Between a foot plate and a cross arm stands a short post, one of a single row that carries the walkable cover of a robot track. Foot and arm are 324 mm apart, and the arm is 60 mm wide along the track. A beam tube on one side and a cable chain's trough on the other leave 50 mm across the track. The cover's far edge lies 529 mm from the post's middle, and a person of 100 kg may stand there. The firm needs 2,000 a year.

Almost all of the load is bending: 1,000 N x 529 mm = 529 N m, constant from arm to foot. A rectangular tube suits it, and at this quantity a single saw cut makes the part, which is welded to foot and arm.

I choose 60 x 40 x 4 mm. The 60 mm side runs along the track and matches the arm, so the weld goes round flush edges. The 40 mm side lies across the track, in the direction of bending. I'd like it deeper, but the 50 mm gap also has to leave room for welds and for play beside the chain. Its section modulus that way is about 8.1 cm³, which gives 65 MPa, modest for S235.

Stiffness is the weaker point: the post's own bending lets the cover's far edge drop by about 2.6 mm.

The part in build123d (millimetres):

```python
"""Support post."""

from build123d import *

RIB_TOP = 120
COVER_TOP = 495
COVER_T = 3
POST_D = 40
POST_W = 60
POST_WALL = 4
BASE_T = 12
ARM_H = 30
TABLE_T = 6
ARM_Z = COVER_TOP - COVER_T - TABLE_T - ARM_H
POST_L = ARM_Z - RIB_TOP - BASE_T

with BuildPart() as part:
    with BuildSketch():
        RectangleRounded(POST_D, POST_W, 2 * POST_WALL)
        RectangleRounded(POST_D - 2 * POST_WALL, POST_W - 2 * POST_WALL, POST_WALL, mode=Mode.SUBTRACT)
    extrude(amount=POST_L)

result = part.part
```
